- Supports the upper run of a wide belt that brings finished parts to the front of a training station.
- Datum: x from the conveyor's start, z from the rollers' axes.
- Two 30 mm rollers, crowned by 0.2 mm in radius: the idler at x = 17, adjustable 5 mm each way, the driver at x = 557.
- The belt is polyester ply, 220 mm wide and 1 mm thick, and runs at about 97 mm/s. It should stay level from roller to roller.
- Two side plates, 6 mm thick, with inner faces 238 mm apart. They need something to hold them at that distance. Each has two 4.5 mm holes for M4 screws, at x = 80 and 454, z = 10.
- Load: ten parts of 0.2 kg, about 20 N.
- Dry room, 15 to 30 °C, 1,000 hours a year, no lubrication.
- Five a year.

The belt slides on this piece for its whole life without grease, so I make it of acetal. With friction of about 0.2, ten parts drag only 4 N.

It is a plain strip, 499 × 238 × 10 mm, sawn to size. The full width lets it space the side plates as well. Its top is meant to lie level with the rollers' crests. It runs from x = 40 to 539, which leaves 3 mm to each roller, even with the idler wound fully in. Acetal grows about 0.8 mm over this length in 15 °C, so the gaps stay open. The belt comes onto the bed over the top edge at x = 539. Because of the rollers' crown, that edge stands almost 0.2 mm above the line of the belt's sides, and if it were square it would scrape them. So the top edges at both ends are rounded to 1 mm.

Ten millimetres is stiff enough: held only at its four screws, it sags about 0.3 mm under the 20 N. It also leaves 3 mm of material above and below an M4 thread. There are two such holes in each long edge, at x = 80 and 454, each 12 mm deep.

The part in OpenSCAD (millimetres):

```openscad
// Output bed. x is as in the brief; z = 0 is the middle of the bed's thickness, 10 mm above the rollers' axes.

$fn = 96;

TENSION = 5;
BED_T = 10;
BED_START = 35;
BED_BACK = 36;
LANE_LENGTH = 575;
LANE_WIDTH = 238;
END_ROUND = 1;
SCREW_D = 4;
SCREW_DEPTH = 12;
eps = 0.01;

// Evenly spaced places no more than most apart.
function spread(first, last, most) =
    let (gaps = ceil((last - first) / most),
         pitch = floor((last - first) / gaps))
    [for (k = [0 : gaps]) (first + last - pitch * gaps) / 2 + k * pitch];

bed_screws = spread(BED_START + 45, LANE_LENGTH - 121, 460);

module bed_profile() {
    start = BED_START + TENSION;
    end = LANE_LENGTH - BED_BACK;
    hull() {
        translate([start, -BED_T / 2])
            square([end - start, BED_T - END_ROUND]);
        // the top edges at both ends, so that they don't scrape the belt
        for (x = [start + END_ROUND, end - END_ROUND])
            translate([x, BED_T / 2 - END_ROUND])
                circle(r = END_ROUND);
    }
}

difference() {
    rotate([90, 0, 0])
        linear_extrude(height = LANE_WIDTH, center = true)
            bed_profile();

    for (x = bed_screws, side = [1, -1])
        translate([x, side * (LANE_WIDTH / 2 + eps), 0])
            rotate([side * 90, 0, 0])
                cylinder(d = SCREW_D, h = SCREW_DEPTH + eps);
}
```
